Design a plate that holds a small pump and a hose tee on the undercarriage of a spray drone; 100 a year.

The plate stands upright in front of a horizontal rail. Measure from the rail's axis, midway along it: x along the rail, z upward. Two clamps on the rail offer flat faces at x = ±16, each with M3 bolts at z = ±13. The pump mounts on the front by four rubber feet with M3 bolts at x = ±29, z = ±22. The tee mounts on the back, on a foot 10 mm wide and 30 mm high, centred at x = 0, z = -54, with M3 bolts 11 mm above and below its centre.

A strainer hangs above and sinks with the full tank, so stay below z = 40.

The pump weighs 0.37 kg, with its axis 33 mm ahead of the plate; hard landings multiply that by ten. It vibrates, and everything gets wet with fertiliser.

All the neighbours bolt to one plane, so a flat plate does the job without a bend. I rout it from 2.5 mm phenolic laminate, which fertiliser doesn't corrode.

The jolted pump brings 36 N at 33 mm, or 1.2 N m. The clamp bolts, 26 mm apart in height, take it as 46 N shared by two clamps, so the sheet is lightly loaded.

The main field is 72 x 60 mm. That puts its edges 7 to 8 mm from the centres of the pump's bolts, with 5.3 to 6.3 mm of material outside the holes, and its top edge at z = 30 stays clear of the strainer.

The tee sits much lower, so a tongue 24 mm wide runs down to z = -72, which leaves 7 mm below the centre of its last bolt, or 5.3 mm below the hole. A full-width plate down there would only add weight.

All corners have a 6 mm radius. At the tongue's root this spreads the stress and lets the cutter in. The ten holes are 3.4 mm, for M3.

CAD program (FreeCAD, mm):

```python
"""Pump plate. A tongue under it carries the hose tee.

It is drawn lying flat: y here is the brief's z, and the plate's back lies on z = 0 with its front toward +z.
"""

import FreeCAD as App
import Part
from FreeCAD import Vector

CLEAR = {3: 3.4, 4: 4.5, 5: 5.5}  # clearance holes
SHEET = 2.5
RUNG_Z = 340
CLAMP_H = 10.5
CLAMP_SCREW = 13
HANGER_DROP = 11
HANGER_Z = RUNG_Z - CLAMP_H - SHEET - HANGER_DROP
PUMP_PLATE_L = 72
PUMP_PLATE_H = 60
PUMP_CLAMP_X = 16
PUMP_FEET = [(x, z) for x in (-29, 29) for z in (-22, 22)]
HOSE_TEE_SCREW = 11
PUMP_TONGUE_W = 24
NOZZLE_FEED_Z = -30
FEED_Z = HANGER_Z + NOZZLE_FEED_Z
HOSE_TEE_SCREWS = [(0, FEED_Z - RUNG_Z + side * HOSE_TEE_SCREW) for side in (1, -1)]

plate = Part.makeBox(PUMP_PLATE_L, PUMP_PLATE_H, SHEET, Vector(-PUMP_PLATE_L / 2, -PUMP_PLATE_H / 2, 0))
tongue_l = RUNG_Z - FEED_Z + HOSE_TEE_SCREW + 7
tongue = Part.makeBox(PUMP_TONGUE_W, tongue_l, SHEET, Vector(-PUMP_TONGUE_W / 2, -tongue_l, 0))
plate = plate.fuse(tongue).removeSplitter()
plate = plate.makeFillet(6, [e for e in plate.Edges if e.BoundBox.ZLength > SHEET / 2])

clamp_screws = [(x, y) for x in (-PUMP_CLAMP_X, PUMP_CLAMP_X) for y in (-CLAMP_SCREW, CLAMP_SCREW)]
for x, y in clamp_screws + PUMP_FEET + HOSE_TEE_SCREWS:
    plate = plate.cut(Part.makeCylinder(CLEAR[3] / 2, SHEET + 2, Vector(x, y, -1)))

result = plate
Part.show(result)
```
